- Lines a bolt hole in a soft-cored bonded panel, so that the bolt's clamping force does not crush the core. During bonding it also lines up the panel's five layers.
- Datum: the panel's lower face. The upper face is 11.23 mm above it. The sleeve may not stand proud of either face.
- Every layer has a 6.6 mm hole, and epoxy fills what is left round the sleeve.
- An M4 bolt passes through with clearance and clamps with up to 2 kN.
- The upper layers are dropped over the standing sleeve by hand.
- Dry laboratory, light panel.
- 640 a year.

At 640 a year this suits a lathe fed with bar, and aluminium keeps it light.

The outside is 6.35 mm, a stock bar size that needs no turning and leaves 0.125 mm all round for epoxy in the 6.6 mm holes. The bore is 4.3 mm, 0.3 mm over the bolt. The length is 11.23 mm, so the plates that press the panel while it cures close on the sleeve, and the bolt later clamps metal from face to face.

One end has a 0.3 mm chamfer that guides the layers on. It is also the weakest section: from 5.75 mm outside to 4.3 mm inside there are 11.4 mm², so 2 kN gives 175 MPa, against a yield of about 275 MPa. A larger chamfer would use up that margin.

The model, in FreeCAD:

```python
"""Arc sleeve."""

import FreeCAD as App
import Part
from FreeCAD import Vector

SKIN, CORE, BOND = 0.61, 4.5, 0.1
LAYER = SKIN + CORE + 2 * BOND
ARC_T = SKIN + 2 * LAYER
SLEEVE_D = 6.35
SLEEVE_BORE = 4.3
SLEEVE_LEAD = 0.3


def sleeve_outline(length):
    return [
        Vector(SLEEVE_D / 2, 0, 0),
        Vector(SLEEVE_D / 2, 0, length - SLEEVE_LEAD),
        Vector(SLEEVE_D / 2 - SLEEVE_LEAD, 0, length),
    ]


outline = sleeve_outline(ARC_T)
bore = SLEEVE_BORE

points = [Vector(bore / 2, 0, outline[0].z), *outline, Vector(bore / 2, 0, outline[-1].z)]
profile = Part.Face(Part.makePolygon(points + [points[0]]))
body = profile.revolve(Vector(0, 0, 0), Vector(0, 0, 1), 360)

result = body
Part.show(result)
```
